Below the valve of an air filter regulator, this part guides the poppet, carries the filter and leads clean air up to the valve. Heights are from the body's lower face round the valve.

- Body: M24 x 1, 8 mm deep, then a 23 mm bore to +10.5. The valve seat, 12 mm inside, is concentric at +13.
- A loose ring, 28 mm across and 3 mm thick, is trapped against the body.
- Poppet: 11.9 mm piston with a 1.5 mm O-ring, which seals at 12 mm and travels between -0.7 and +4.3. The room beneath stays closed.
- Valve spring: 6.5 mm across, standing at -5, 32 N.
- Filter tube: 19 x 14 mm, top at -10, clamped by a hand-tightened baffle whose M6 thread starts at -15.
- Air rises from the tube's bore to a 94 mm² throat.
- Supply: 16 bar, with none beneath the poppet at worst.
- Wet air, -10 to 60 °C; 20,000 a year.

The poppet needs a cup that is closed below, while air has to flow past it. I hang the cup inside a threaded shell on three ribs. The ring between them leaves about 120 mm² for air, more than the throat.

At worst, 16 bar pushes the cup up with 1.6 x 113 = 181 N. The ribs taper from 1.6 to 1.3 mm and join the cup over 11 of their 13 mm, so they shear at 181 / (3 x 1.4 x 11) = 3.9 MPa. The cup's 1.6 mm wall sees 1.6 x 7.6 / 1.6 = 7.6 MPa.

Acetal slides well and takes up little water, and moulding forms ribs and both threads together. It wouldn't hold the poppet true enough to the seat, so the 22.85 mm nose and the 12 mm cup are turned in one chucking. The nose centres in the body's 23 mm bore.

A flange traps the loose ring, and a 24 mm hexagon takes the spanner. A lip centres the filter tube. The M6 post is cored from both ends to avoid a thick section, and the 1.5 mm web between the cores keeps the cup closed.

The part in CadQuery (millimetres):

```python
"""Valve guide. stock: what the moulding has on its nose and in its cup, which are then turned true to each other."""

import math

import cadquery as cq

AXIS_Z = 146
DRAFT = 0.6
LEAD_IN = 0.3
COLUMN_Z = -23
GUIDE_D = 24
SEAT_Z = -10
THROAT_D = 12
STROKE = 3
POPPET_T = 3.5
VALVE_SPRING = dict(wire=0.9, outer=6.5, active_coils=8, free_length=19.4, fitted_length=11.5)  # 20 N shut
GUIDE_H, GUIDE_AF, GUIDE_FLANGE, GUIDE_HEXAGON_H, GUIDE_FLOOR, GUIDE_INLET_R = 6, 24, 2, 5, 1.8, 7.85
NOSE_D = 22.85
NOSE_H = 9.5
CUP_R = 7.6
CUP_LEAD = 1.2
POST_D = 6
POST_L = 27
POST_THREAD = 14
GUIDE_RIBS, GUIDE_RIB_R = 3, 8.9
DEFLECTOR_R = 14
VANE_H = 3
ELEMENT_D = 19
VALVE_Z = AXIS_Z + SEAT_Z - STROKE
GUIDE_Z = AXIS_Z + COLUMN_Z
GUIDE_FOOT = -VANE_H - GUIDE_FLANGE - GUIDE_HEXAGON_H
CUP_Z = VALVE_Z - POPPET_T - VALVE_SPRING["fitted_length"]


def section(*corners):
    """Half section in the XZ plane, from corners (r, z) or (r, z, fillet radius)."""
    points = [corner[:2] for corner in corners]
    sketch = cq.Sketch().polygon(points + points[:1])
    for r, z, radius in (corner for corner in corners if len(corner) == 3):
        sketch = sketch.reset().vertices(cq.selectors.NearestToPointSelector((r, z, 0))).fillet(radius)
    return cq.Workplane("XZ").placeSketch(sketch.reset())


stock = 0

r, nose, bore, floor, post = GUIDE_D / 2, NOSE_D / 2 + stock, THROAT_D / 2 - stock, CUP_Z - GUIDE_Z, POST_D / 2
flange, sill, seat = -VANE_H - GUIDE_FLANGE, GUIDE_FOOT + GUIDE_FLOOR, ELEMENT_D / 2 + 0.1

corner_r = GUIDE_AF / 2 / math.cos(math.radians(30))
hexagon = [
    (corner_r * math.cos(math.radians(angle)), corner_r * math.sin(math.radians(angle)))
    for angle in range(30, 390, 60)
]
guide = (
    cq.Workplane("XY", origin=(0, 0, flange))
    .polyline(hexagon)
    .close()
    .extrude(-GUIDE_HEXAGON_H, taper=DRAFT)
)
# Flange that traps the deflector, thread, nose, and lip round the element
guide = guide.union(section(
    (0, flange), (DEFLECTOR_R, flange), (DEFLECTOR_R, -VANE_H), (r, -VANE_H), (r, GUIDE_H),
    (nose, GUIDE_H + r - nose), (nose, NOSE_H - LEAD_IN), (nose - LEAD_IN, NOSE_H), (0, NOSE_H),
).revolve())
guide = guide.union(section(
    (seat, GUIDE_FOOT), (seat + 0.1, GUIDE_FOOT - 1.5), (seat + 1.3, GUIDE_FOOT - 1.5), (seat + 1.4, GUIDE_FOOT),
).revolve())
guide = guide.cut(section(
    (0, GUIDE_FOOT), (GUIDE_INLET_R + 0.1, GUIDE_FOOT), (GUIDE_INLET_R, sill), (r - 2.05, sill, 0.6),
    (r - 1.85, NOSE_H), (0, NOSE_H),
).revolve())
# Cup for the poppet, and post for the baffle
guide = guide.union(section(
    (1.1, -POST_L), (0.95, 10 - POST_L), (0, 10 - POST_L), (0, floor - 10.5), (1, floor - 10.5), (1.3, floor),
    (3.4, floor), (3.6, floor + 1), (bore - stock / 2, floor + 1), (bore, GUIDE_H - CUP_LEAD),
    (bore + 0.4, GUIDE_H), (CUP_R - 0.1, GUIDE_H), (CUP_R, floor + 1), (CUP_R - 0.1, floor - 1.2, 1),
    (post + 0.1, floor - 1.2, 2.5), (post, POST_THREAD - POST_L), (post, -POST_L),
).revolve())
ribs = (
    cq.Workplane("XY", origin=(0, 0, sill))
    .polarArray(GUIDE_RIB_R, 0, 360, GUIDE_RIBS)
    .rect(3.2, 1.6)
    .extrude(GUIDE_H - 1 - sill, taper=DRAFT)
)

result = guide.union(ribs)
```
